Seven leads and tubes, 3 to 8 mm thick and 44 mm wide side by side, leave the open end of a 58 x 30 mm cable chain on a robot arm, pass a clamp and turn toward the arm over the next 70 mm. One side of them is already covered by a flat steel tongue, 58 mm wide and 3 mm thick, with a window through which they turn; this part must cover the other three sides against chips and knocks. It travels with the arm, and 300 are needed a year.

Three open sides next to a flat tongue ask for a plain channel. I cut it from 2 mm DC01 and bend it twice, then weld its two free edges to the tongue, so the pair forms a closed box without screws that could chafe the leads.

It is 58 mm wide outside, like the tongue, and 30 mm deep, like the chain. Inside there are 54 mm for a bundle of 44, which leaves 5 mm at each edge. The corners have an outside radius of 4 mm and an inside one of 2, easy to bend in this sheet. It is 70 mm long, the length of the tongue, and both ends stay open for the leads and for anything that falls in.

CAD program (CadQuery, mm):

```python
"""Chain guard."""

import cadquery as cq

SHEET = 2
CHAIN_W = 58
CHAIN_T = 30
HOLDER_Z = (1054, 1137)
GUARD_Z = 984


def channel(w, depth, h):
    """Bent sheet, open toward -y."""
    outer, inner = (
        cq.Workplane("XY")
        .box(w - 2 * inset, depth - inset, h, centered=(True, False, False))
        .edges("|Z and >Y")
        .fillet(2 * SHEET - inset)
        for inset in (0, SHEET)
    )
    return outer.cut(inner)


guard = channel(CHAIN_W, CHAIN_T, HOLDER_Z[0] - GUARD_Z)

result = guard
```
